A hand-turned rotor switches a holding magnet on and off. Two of these pieces form its round outside and lead the flux from the magnets between them to the fixed poles.

Datum: the rotor's axis and its mid-length.
- The fixed poles have a 40.6 mm bore. Bearing flanges close it 84 mm each side of the middle.
- Two magnets, each 60 long, 20 wide and 15 thick, lie end to end along the axis. They are slid in and glued last, and need 0.2 mm of room.
- A journal at each end has a flat tenon, 15.2 thick and 20 wide, starting 61 mm from the middle. Two 5.5 mm holes cross its thickness at 66 and 77 mm.
- The tenons must be centred and pass on 15 N m.
- Dry, dusty workshop. 400 a year.

The piece must carry flux, so it is mild steel S235, milled to a segment from 40 mm round bar and zinc-plated. That leaves 0.3 mm of air in the 40.6 bore. Its length of 167.2 mm leaves 0.4 mm to each flange.

The inner flat lies 7.6 mm from the axis, so two shoes stand 15.2 apart and the 15 mm magnets slide in with room for glue. Beyond 61 mm, lips 1 mm high clasp the tenon's sides with 0.06 mm of play. They centre the journals and take the torque, so the screws only clamp.

At each end one hole is counterbored 6.5 deep for an M5 head, which then lies below the round surface, and the other is threaded. The order is swapped at the far end. A second shoe, turned end for end to face the first, therefore offers a thread to every screw, and one part number serves both sides.

The model, in build123d:

```python
"""Rotor shoe."""

from functools import cache
from build123d import *

CLEAR = {3: 3.4, 4: 4.5, 5: 5.5, 6: 6.6, 8: 9}
RUN = 0.06  # play of a tenon between the lips
BASE_L = 180
END_T = 4
BODY_Y = BASE_L / 2 - END_T
ROTOR_D = 40
MAGNET_T = 15
POLE_GAP = MAGNET_T + 0.2  # room for the glue: the shoes are bolted to the journals first, and the magnets slid in between them
BUSH_FLANGE_T = 2
SHOE_Y = BODY_Y - BUSH_FLANGE_T - 0.4
SHOE_SCREWS, TENON_Y, SHOE_BORE_DEEP = (66, 77), 61, 6.5
TENON_W, SHOE_LIP, SHOE_CHAMFER = 20, 1, 1  # lips on the shoes centre the journals' tenons
CUT = Mode.SUBTRACT
FACING = {"+X": Rot(0, 90, 0), "-X": Rot(0, -90, 0), "+Y": Rot(-90, 0, 0), "-Y": Rot(90, 0, 0), "+Z": Rot(0, 0, 0), "-Z": Rot(180, 0, 0)}


def on(facing, points, frame=Location()):
    """Places on a face that looks that way, each with z out of the face."""
    return [frame * Pos(*p) * FACING[facing] for p in points]


def block(x, y, z, mode=Mode.ADD):
    with Locations((min(x), min(y), min(z))):
        Box(abs(x[1] - x[0]), abs(y[1] - y[0]), abs(z[1] - z[0]), align=Align.MIN, mode=mode)


def about(size, middle=0):
    return middle - size / 2, middle + size / 2


def half_section(points):
    with BuildSketch(Plane.XZ) as section:
        Polygon(*points, align=None)
    return section.sketch


@cache
def turned(*points):
    """A solid of revolution about z through (radius, z) points."""
    with BuildPart() as piece:
        revolve(half_section(points), Axis.Z)
    return piece.part


def hole(places, *profile):
    with Locations(*places):
        add(turned((0, 0), *profile, *([(0, profile[-1][1])] if profile[-1][0] else [])), mode=CUT)


def drilled(places, d, deep):
    hole(places, (d / 2, 0), (d / 2, -deep))


inner, outer = SHOE_SCREWS
with BuildPart() as shoe:
    Cylinder(ROTOR_D / 2, 2 * SHOE_Y, rotation=(90, 0, 0))
    chamfer(shoe.edges().filter_by(GeomType.CIRCLE), SHOE_CHAMFER)
    split(bisect_by=Plane.YZ.offset(POLE_GAP / 2 - SHOE_LIP))
    block((0, POLE_GAP / 2), (-SHOE_Y, SHOE_Y), about(TENON_W + RUN), CUT)
    block((0, POLE_GAP / 2), (-TENON_Y, TENON_Y), about(ROTOR_D), CUT)
    heads = on("+X", [(ROTOR_D / 2, y, 0) for y in (outer, -inner)])
    drilled(heads, 9.5, SHOE_BORE_DEEP)
    drilled(heads, CLEAR[5], ROTOR_D / 2)
    drilled(on("+X", [(ROTOR_D / 2, y, 0) for y in (inner, -outer)]), 5, ROTOR_D / 2)

result = shoe.part
```
